Floor for the flight battery in the nose of a foam glider.

- Datum: y aft from the nose, z up from the ground, symmetric about the centre plane.
- Battery: 47 wide, 100 long, 46 high, 450 g; y 62 to 162, underside at z 41. It is changed after every flight.
- It is tied down by a strap 16 wide and 1.2 thick, which passes round battery and floor at y 146.
- Pod: the inner walls are about 40 apart at y 62 and 73 apart at y 162, at z 38. The foam behind them is over 10 mm thick and may be slotted. The pod is built from a left and a right half, closed over this part.
- Ahead of y 62 stands a bulkhead; behind y 162 a foam lip stops the battery at launch.
- Load: 4 g, which is 18 N.
- Weight matters. 3,000 a year.

A flat part with a few openings needs no mould: it is laser cut from 3 mm plywood, which is light and stiff for its weight.

The outline widens from 54 mm at y 62 to 78 mm at y 162. Both edges thus reach past the inner walls into slots in the foam, and are caught when the halves close. Glue then holds the shelf along both edges.

Two slots, 3 x 18, stand 48.2 mm apart at y 146. That is the battery's width plus one strap thickness, so the strap runs straight down the battery's sides.

Two windows, 28 x 30 and 32 x 30, take out weight and leave 40 mm of plywood on the centre line. With supports 70 mm apart, 18 N over the battery's width bends it by 0.21 N m. The section there is 40 x 3² / 6 = 60 mm³, so the stress is 3.5 MPa, far below what plywood carries. The windows' corners have a 4 mm radius.

The model, in FreeCAD:

```python
"""Battery shelf. x and y are the glider's; z is up from the shelf's underside, which lies at z 38 in the glider."""

import FreeCAD as App
import Part
from FreeCAD import Vector

PLY = 3
SHELF = [(27, 62), (39, 162)]
SHELF_WINDOWS = [(0, 86, 28, 30), (0, 122, 32, 30)]
WINDOW_R = 4
BATTERY_WIDTH = 47
STRAP_Y = 146
STRAP_T = 1.2
STRAP_SLOT = (3, 18)


def both_sides(edge):
    return [*edge, *((-x, y) for x, y in reversed(edge))]


def block(x, y, width, length):
    return Part.makeBox(width, length, PLY, Vector(x - width / 2, y - length / 2, 0))


def plywood(outline, windows):
    points = [Vector(x, y, 0) for x, y in outline]
    sheet = Part.Face(Part.makePolygon(points + points[:1])).extrude(Vector(0, 0, PLY))
    for x, y, width, length in windows:
        window = block(x, y, width, length)
        corners = [e for e in window.Edges if e.BoundBox.ZLength > PLY / 2]
        sheet = sheet.cut(window.makeFillet(WINDOW_R, corners))
    return sheet


shelf = plywood(both_sides(SHELF), SHELF_WINDOWS)
for side in (-1, 1):
    shelf = shelf.cut(block(side * (BATTERY_WIDTH + STRAP_T) / 2, STRAP_Y, *STRAP_SLOT))

result = shelf
Part.show(result)
```
